Design the closure for a cooler's drain, turned by a cold or gloved hand and left hanging on a 3 mm ball chain while the chest empties. It screws into an LDPE sleeve with a 24.6 mm bore. Measured inward from the sleeve's flat outer face, which is 44 mm across, a single right-hand ridge of 4 mm pitch has its middle between 9 and 13 mm deep. It stands 1.6 mm high, 1.1 mm wide at the crest, with 30° flanks. A recess in the face, 30.5 mm wide and 2 mm deep, takes a 23 × 2.5 mm O-ring that must stay on the closure when it is out. There is 30 mm of room outward before it would stick out of the chest. Water stands at most 0.35 m above it. 4,000 a year.

Polypropylene is stiffer than the sleeve's polyethylene and shrugs off salt water. It is injection moulded, with two jaws forming the thread.

The shank is 24 mm, 0.6 mm under the bore, and 17 mm long, so it reaches past the ridge. A groove of 4 mm pitch, 1.6 mm deep, follows the ridge, and a 1.5 mm lead at the tip helps it start. The shank is hollow with a 3.5 mm wall, which leaves 1.9 mm under the groove and avoids a thick core.

The O-ring is stretched 4% over the shank, so it stays on. A 40 mm flange covers the recess and seats on the sleeve's face, which fixes the ring's squeeze at 0.5 mm however hard the user turns.

For grip there is a rim 8 mm high and, across it, a wing 4 mm thick that stands 17 mm out, well within the 30 mm. A 3.4 mm hole through the wing takes the chain.

The model, in CadQuery:

```python
"""Drain plug."""

from math import radians, tan
import cadquery as cq

DRAFT = 1
FREE = 0.4
THREAD_D, THREAD_L, PITCH, THREAD_DEEP, THREAD_TIP, THREAD_FLANK, THREAD_PLAY = 24, 17, 4, 1.6, 1.1, 30, 0.3  # coarse moulded thread
THREAD_END = -5
PLUG_D, PLUG_WALL, PLUG_RIM, PLUG_LEAD, WING_H, WING_T, CHAIN_D, CHAIN_Z = 40, 2.5, 8, 1.5, 17, 4, 3, 12


def wound(section, turns):
    """An (r, z) section swept up a right-hand helix of the drain's pitch."""
    helix = cq.Wire.makeHelix(PITCH, turns * PITCH, THREAD_D / 2)
    return cq.Workplane("XZ").polyline(section).close().sweep(helix, isFrenet=True)


def thread(tip, turns):
    """A ridge that points inward to the radius tip; cut from the shank, it leaves the groove."""
    back, half = tip + THREAD_DEEP + THREAD_PLAY, THREAD_TIP / 2
    wide = half + (back - tip) * tan(radians(THREAD_FLANK))
    return wound([(tip, -half), (back, -wide), (back, wide), (tip, half)], turns)


r, shank, bore = PLUG_D / 2, THREAD_D / 2, THREAD_D / 2 - 3.5
profile = [(0, 0), (bore - 0.2, 0), (bore, -THREAD_L), (shank - PLUG_LEAD, -THREAD_L), (shank, PLUG_LEAD - THREAD_L), (shank, 0), (r, 0),
           (r - 0.15, PLUG_RIM), (r - PLUG_WALL + 0.15, PLUG_RIM), (r - PLUG_WALL, PLUG_WALL), (0, PLUG_WALL)]
section = (
    cq.Sketch()
    .polygon(profile + profile[:1])
    .vertices(cq.selectors.NearestToPointSelector((*profile[1], 0)) + cq.selectors.NearestToPointSelector((*profile[9], 0)))
    .fillet(1)
    .reset()
)
plug = cq.Workplane("XZ").placeSketch(section).revolve(360, (0, 0, 0), (0, 1, 0))

# finger wing
wing = (
    cq.Workplane("XY", origin=(0, 0, PLUG_WALL))
    .slot2D(PLUG_D - PLUG_WALL, WING_T)
    .extrude(WING_H - PLUG_WALL, taper=DRAFT)
)
chain_hole = cq.Workplane("XZ", origin=(0, 0, CHAIN_Z)).circle((CHAIN_D + FREE) / 2).extrude(WING_T / 2, both=True)
plug = plug.union(wing).cut(chain_hole)

groove = thread(shank - THREAD_DEEP, 1)
for turn in range(1, THREAD_L // PITCH + 1):
    plug = plug.cut(groove.translate((0, 0, THREAD_END - turn * PITCH)))

result = plug
```
